A short rotor arm of a cargo drone plugs into this piece, which is screwed to a carrier on the frame. All stations are on the arm's axis, measured inward from the face on which the arm bears.

- Arm: spigot 43.95 mm in diameter and 50 mm long, with a 66 mm collar. A horizontal M5 bolt crosses it at 20 mm and sets its angle.
- Carrier: flat face at 41 mm, with a 50 mm bore and four M5 threads at ±35 mm across and ±21.5 mm up.
- Leads run through the arm's hollow spigot into the carrier.
- The rotor pulls up with 360 N, 520 mm outside the bearing face.
- Outdoor use, 600 a year.

The job is a round socket on a four-hole flange, so I turn it from a 6061 profile that already has the flange's 88 x 80 mm outline and a cored bore. The outline leaves room round the four screws.

The 44 mm bore runs right through, 52 mm long, and holds the whole spigot while the leads pass on. Round it stands a 51 mm neck. At the flange, 34 mm in, the moment is 360 N x 0.554 m = 199 N m. Over the neck's 5,800 mm³ that is 34 MPa.

The flange is 7 mm thick. Behind it a 49.4 mm pilot enters the carrier's bore by 11 mm and finds the place before the screws go in. The cross bolt's hole is reamed to 5.1 mm, so that the bolt can clock the arm. It lies level, where upward bending stresses the neck least.

The model, in CadQuery:

```python
"""Root flange."""

import cadquery as cq

CLEAR = {3: 3.4, 4: 4.5, 5: 5.5, 6: 6.6}
SPIGOT_D = 44
END_BOLT_S = -20
FITTED_HOLE = 5.1  # reamed for the M5 cross bolts, which clock the arms
FLANGE_W, FLANGE_H, FLANGE_R, FLANGE_FROM, FLANGE_TO = 88, 80, 14, -41, -34
ROOT_NECK_D, PILOT_FROM = 51, -52
BASE_BORE = 50
BASE_HALF = 28
PORT_Y, PORT_D = 35, 13
PORT_Z = BASE_HALF - PORT_D / 2

PILOT_R = (BASE_BORE - 0.6) / 2

plate = (
    cq.Workplane("YZ", origin=(FLANGE_FROM, 0, 0))
    .rect(FLANGE_W, FLANGE_H)
    .extrude(FLANGE_TO - FLANGE_FROM)
    .edges("|X")
    .fillet(FLANGE_R)
    .faces(">X")
    .workplane()
    .rect(2 * PORT_Y, 2 * PORT_Z, forConstruction=True)
    .vertices()
    .hole(CLEAR[5])
)

neck = (
    cq.Workplane("YZ")
    .circle(ROOT_NECK_D / 2)
    .extrude(FLANGE_TO)
    .faces(">X")
    .edges()
    .chamfer(0.5)
)

pilot = (
    cq.Workplane("YZ", origin=(PILOT_FROM, 0, 0))
    .circle(PILOT_R)
    .extrude(FLANGE_FROM - PILOT_FROM)
    .faces("<X")
    .edges()
    .chamfer(0.6)
)

bore = cq.Workplane("YZ").circle(SPIGOT_D / 2).extrude(PILOT_FROM)

cross_hole = (
    cq.Workplane("XZ", origin=(END_BOLT_S, 0, 0))
    .circle(FITTED_HOLE / 2)
    .extrude(ROOT_NECK_D / 2 + 1, both=True)
)

flange = (
    plate.union(neck)
    .union(pilot)
    .cut(bore)
    .faces(">X")
    .edges(cq.selectors.RadiusNthSelector(0))
    .chamfer(0.6)
    .cut(cross_hole)
)

result = flange
```
